- Function: a fixed axle for one roller of a cycloidal gear stage.
- Datum: the middle of the housing that holds it.
- Seats: two iron bores Ø10, from 14.8 to 21.7 on either side of the middle, open towards the gear's axis by a 9.7 mm mouth.
- End stops: flat faces 22.2 from the middle on both sides.
- Roller: bore 10.05, length 29.2, between the seats; it spins on the pin.
- Load: at the very worst one roller takes a whole disc's share, 4.3 kN, acting 8 mm from the middle.
- Grease packed; no access once the drive is closed.
- 24,000 a year.

Between the seats the pin is a beam of 29.6 mm, loaded 6.8 mm from the nearer one. The worst case bends it with 4,288 x 6.8 x 22.8 / 29.6 = 22.5 N·m. At Ø9.98 that is 230 MPa, which suits 100Cr6 hardened through; the same hardness serves the roller's track.

A plain cylinder is enough. The mouth of each seat is narrower than the pin, and the end faces stop it, so it needs no head, groove or screw.

It is 43 long. That fills the seats almost to their ends and leaves 1.4 of float between the stops, so closing the drive can't clamp it.

With 24,000 a year, blanks are cut and chamfered 0.5 in a header, hardened and centreless ground. The 0.02 of play in the seat lets the pin slide in by hand.

The part in CadQuery (millimetres):

```python
"""Ring pin, along z from its end at z = 0; the middle of the housing lies at z = 21.5."""

import cadquery as cq

LEAD = 0.5  # lead-in chamfers
RING_PIN_D, RING_PIN_L = 10, 43

result = (
    cq.Workplane("XY")
    .circle((RING_PIN_D - 0.02) / 2)
    .extrude(RING_PIN_L)
    .faces("<Z or >Z")
    .chamfer(LEAD)
)
```
